A hanging column ends above the floor, and an equipment base hangs from it. This part closes the column's lower end and takes the base. The datum is the column's axis.

- Column: box tube, 100 mm in x, 180 mm in y, wall 8 mm; this joint is never undone.
- Below lies the base's top plate, 15 mm thick, with clearance holes for M12 at x ±28, y ±82 mm. Screws come from below.
- For service, a nut housing that fills x ±40 and y -25 to 65 mm must pass down through the part.
- A cover with an opening of 106 x 202 mm slides over it.
- Load: 2.5 kN hanging. A hoof that lands on the end of the base adds 3.3 kN and 1.6 kN m about y.
- Ten a year, in a washed room.

I laser-cut the part from 20 mm S235 plate, 100 x 200 mm, so the cover still passes with 3 mm at each side and 1 mm at each end. In y the plate stands 10 mm proud of the tube, which gives the end welds a ledge.

The window is 84 x 94 mm, centred at y = 20 mm. That leaves 2 mm round the nut housing, and its width equals the tube's bore.

The hoof load works on screws only 56 mm apart: 1.6 kN m / 56 mm = 29 kN, or about 14 kN a screw, and the vertical load adds 1.5 kN. The four M12 threads lie at the inner face of the tube's end walls, so the pull goes almost straight into the wall and hardly bends the plate. A 30 mm screw through the 15 mm plate below finds 15 mm of thread. The holes are tapped after welding, so heat cannot spoil them.

The model, in CadQuery:

```python
"""Column foot."""

import cadquery as cq

COLUMN_W = 100
COLUMN_D = 180
COLUMN_R = 12
PAD_T = 10
COLUMN_FOOT_T, FOOT_WINDOW, FOOT_WINDOW_Y = 20, (84, 94), 20
FOOT_SCREWS = [(x, y) for x in (-28, 28) for y in (-82, 82)]
RAIL_FACE = COLUMN_D / 2 + PAD_T

foot = (
    cq.Workplane("XY")
    .rect(COLUMN_W, 2 * RAIL_FACE)
    .extrude(COLUMN_FOOT_T)
    .edges("|Z")
    .fillet(COLUMN_R)
)

window = (
    cq.Workplane("XY")
    .center(0, FOOT_WINDOW_Y)
    .rect(*FOOT_WINDOW)
    .extrude(COLUMN_FOOT_T)
    .edges("|Z")
    .fillet(6)
)

screws = cq.Workplane("XY").pushPoints(FOOT_SCREWS).circle(12 / 2).extrude(COLUMN_FOOT_T)

result = foot.cut(window).cut(screws)
```
